The slow end of a 10:1 planetary gearhead: it carries three planets and drives a belt pulley. Datum: the rear face of the front bearing, plus toward the pulley.

- Front bearing 17 x 40 x 12 from 0 to 12 mm, with a 4.5 mm spacer behind it. Rear bearing 17 x 30 x 7 from -32.7 to -25.7 mm, with a 1 mm shim in front.
- Planets: 22.6 mm over the tips, 8 mm wide, from -19.1 to -11.1 mm, with 0.5 mm washers on both sides. They turn on 8 x 20 mm pins at 13.75 mm radius, at 0, 121.1 and 238.9 degrees.
- A 6.9 mm sun gear enters along the axis from the rear, to -10.85 mm.
- Pulley: 16 mm bore, key 5 x 5 x 18, shaft end at 35 mm. It must stay clear of a housing face at 13 mm.
- Chamber bore 46 mm.
- 13.95 N m peak; 500 N sideways at 22.75 mm.

The planets must stay square to their ring while the belt pulls, so I make shaft and planet cage one piece with a journal at each end. It is turned from tempered 42CrMo4 bar. The journals are ground, and the pin holes are bored last, true to them.

The cage is 43 mm across. Three windows, 27.5 mm wide and 9.2 mm high, let planets and washers in from the side and leave 0.2 mm of end play. Plates of 6 and 5 mm hold each pin at both ends.

A 10 mm bore from the rear lets the sun in and runs on 2.35 mm past its end. It leaves a 3.5 mm wall in the rear journal.

The 17 mm front seat runs on to 14.5 mm and ends in a square shoulder, which keeps the pulley 1.5 mm off the housing. Bending there is 17 MPa: 500 N x 16.75 mm to the bearing's middle.

CAD program (CadQuery, mm):

```python
"""Output shaft. Shaft and planet cage in one piece, with a journal at each end; z = 0 is the front wall of the windows."""

import math
import cadquery as cq

COVER_H = 29.5
PLATE_T = 6
BRAKE_HOUSING_L = 34.5
BODY_L = 110
FLANGE_T = 6.5
ADAPTER_L = 30
INPUT_L = 15
OUTPUT_L = 38.5
Z_ENCODER_PLATE = COVER_H
Z_BRAKE_HOUSING = Z_ENCODER_PLATE + PLATE_T
Z_REAR_PLATE = Z_BRAKE_HOUSING + BRAKE_HOUSING_L
Z_BODY = Z_REAR_PLATE + PLATE_T
Z_FLANGE = Z_BODY + BODY_L
Z_ADAPTER = Z_FLANGE + FLANGE_T
Z_INPUT = Z_ADAPTER + ADAPTER_L
Z_OUTPUT = Z_INPUT + INPUT_L
Z_FACE = Z_OUTPUT + OUTPUT_L
LEAD_IN = 0.5
EDGE = 0.3
PRESS = 0.02  # interference of a small press fit
BEARING_FIT = 0.01  # interference on a ball bearing's ring; the bearings have C3 clearance
OUTPUT_BEARING = (17, 40, 12)  # 6203: bore, outside, width
CARRIER_BEARING = (17, 30, 7)  # 6903
PILOT_H = 2.5
BEARING_SINK = 1
SHAFT_D, SHAFT_OUT = 16, 24.5
SEAT_OUT, SEAT_EDGE = 2.5, 0.1  # the bearing seat stands out of its bearing: a square shoulder that keeps a pulley off the pilot
SHAFT_DISH_D, SHAFT_DISH = 7, 0.5
OUTPUT_KEY = (5, 18, 3)  # DIN 6885 A: width, length, seat depth
KEY_END = 1.5
MODULE = 0.5
SUN_TEETH, PLANET_TEETH, PLANETS = 11, 44, 3
RING_TEETH = SUN_TEETH + 2 * PLANET_TEETH
MESH_STEP = 360 / (SUN_TEETH + RING_TEETH)  # a planet meshes with both sun and ring only at whole steps
PLANET_ANGLES = [MESH_STEP * round(360 * k / PLANETS / MESH_STEP) for k in range(PLANETS)]  # 37, 36 and 37 steps apart; the floating sun loads them alike within 3 %
ORBIT = MODULE * (SUN_TEETH + PLANET_TEETH) / 2
FACE_W = 8
CARRIER_D, CARRIER_T, CARRIER_BACK_T = 43, 6, 5
WINDOW_W, WINDOW_FLOOR, SUN_WAY_D, SUN_RELIEF = 27.5, 2, 10, 2  # the sun's way runs on past its end
THRUST_WASHER, SHIM = (8, 14, 0.5), (17, 24, 1)  # DIN 988; the shim is picked so that the output bearings have no end play
PLANET_PLAY = 0.2
CAGE_H = FACE_W + 2 * THRUST_WASHER[2] + PLANET_PLAY
PLANET_PIN_D = 8
SPACER_L = 4.5
Z_OUTPUT_BEARING = Z_FACE + PILOT_H - BEARING_SINK - OUTPUT_BEARING[2]
Z_CARRIER = Z_OUTPUT_BEARING - SPACER_L - CARRIER_T
Z_CAGE = Z_CARRIER - CAGE_H
Z_SHIM = Z_CAGE - CARRIER_BACK_T - SHIM[2]
Z_CARRIER_BEARING = Z_SHIM - CARRIER_BEARING[2]


def on_circle(radius, angles):
    return [(radius * math.cos(math.radians(a)), radius * math.sin(math.radians(a))) for a in angles]


def stepped(start, *steps):
    """A turned outline as (diameter, z) points, rising from z = start. Each step is (diameter, z of its end, chamfer at its start, chamfer at its end); a bore's chamfers are negative."""
    points = []
    for d, end, first, last in steps:
        points += [(d - 2 * first, start), (d, start + abs(first))] if first else [(d, start)]
        points += [(d, end - abs(last)), (d - 2 * last, end)] if last else [(d, end)]
        start = end
    return [p for p, before in zip(points, [None] + points) if before is None or math.dist(p, before) > 1e-6]


def turned(outline):
    """The solid inside a turned outline, revolved about z."""
    points = [(0, outline[0][1])] + [(d / 2, z) for d, z in outline] + [(0, outline[-1][1])]
    return cq.Workplane("XZ").polyline(points).close().revolve(360, (0, 0, 0), (0, 1, 0))


OUTPUT_SHAFT_TOP = Z_FACE + SHAFT_OUT - Z_CARRIER
OUTPUT_SEAT_TOP = Z_OUTPUT_BEARING + OUTPUT_BEARING[2] + SEAT_OUT - Z_CARRIER
OUTPUT_SEAT_D = OUTPUT_BEARING[0] + BEARING_FIT
CARRIER_BACK = -CAGE_H - CARRIER_BACK_T
OUTPUT_SHAFT_END = Z_CARRIER_BEARING - Z_CARRIER
OUTPUT_SHAFT_OUTSIDE = stepped(
    OUTPUT_SHAFT_END,
    (OUTPUT_SEAT_D, CARRIER_BACK, LEAD_IN, 0),
    (CARRIER_D, CARRIER_T, EDGE, EDGE),
    (OUTPUT_SEAT_D, OUTPUT_SEAT_TOP, 0, SEAT_EDGE),
    (SHAFT_D, OUTPUT_SHAFT_TOP, 0, LEAD_IN),
)
SUN_WAY = stepped(OUTPUT_SHAFT_END, (SUN_WAY_D, SUN_RELIEF, -LEAD_IN, 0))
OUTPUT_KEYSEAT = (OUTPUT_KEY[0] - PRESS, *OUTPUT_KEY[1:])  # P9
OUTPUT_KEY_Z = OUTPUT_SHAFT_TOP - KEY_END - OUTPUT_KEY[1] / 2

# The floor of the keyseat on the +x side, with its x along the shaft
key_plane = cq.Plane(
    origin=(SHAFT_D / 2 - OUTPUT_KEY[2], 0, OUTPUT_KEY_Z),
    xDir=(0, 0, -1),
    normal=(1, 0, 0),
)

window = (
    cq.Workplane("YZ", origin=(WINDOW_FLOOR, 0, -CAGE_H / 2))
    .slot2D(WINDOW_W, CAGE_H)
    .extrude(CARRIER_D / 2)
)
pin_holes = (
    cq.Workplane("XY", origin=(0, 0, CARRIER_BACK))
    .pushPoints(on_circle(ORBIT, PLANET_ANGLES))
    .circle(PLANET_PIN_D / 2)
    .extrude(CARRIER_T - CARRIER_BACK)
)
keyseat = (
    cq.Workplane(key_plane)
    .slot2D(OUTPUT_KEYSEAT[1], OUTPUT_KEYSEAT[0])
    .extrude(OUTPUT_KEY[2])
)
dish = (
    cq.Workplane("XY", origin=(0, 0, OUTPUT_SHAFT_TOP))
    .circle(SHAFT_DISH_D / 2)
    .extrude(-SHAFT_DISH)
)

shaft = turned(OUTPUT_SHAFT_OUTSIDE).cut(turned(SUN_WAY))
for angle in PLANET_ANGLES:  # the planets go in from the side
    shaft = shaft.cut(window.rotate((0, 0, 0), (0, 0, 1), angle))
shaft = shaft.cut(pin_holes).cut(keyseat).cut(dish)

result = shaft
```
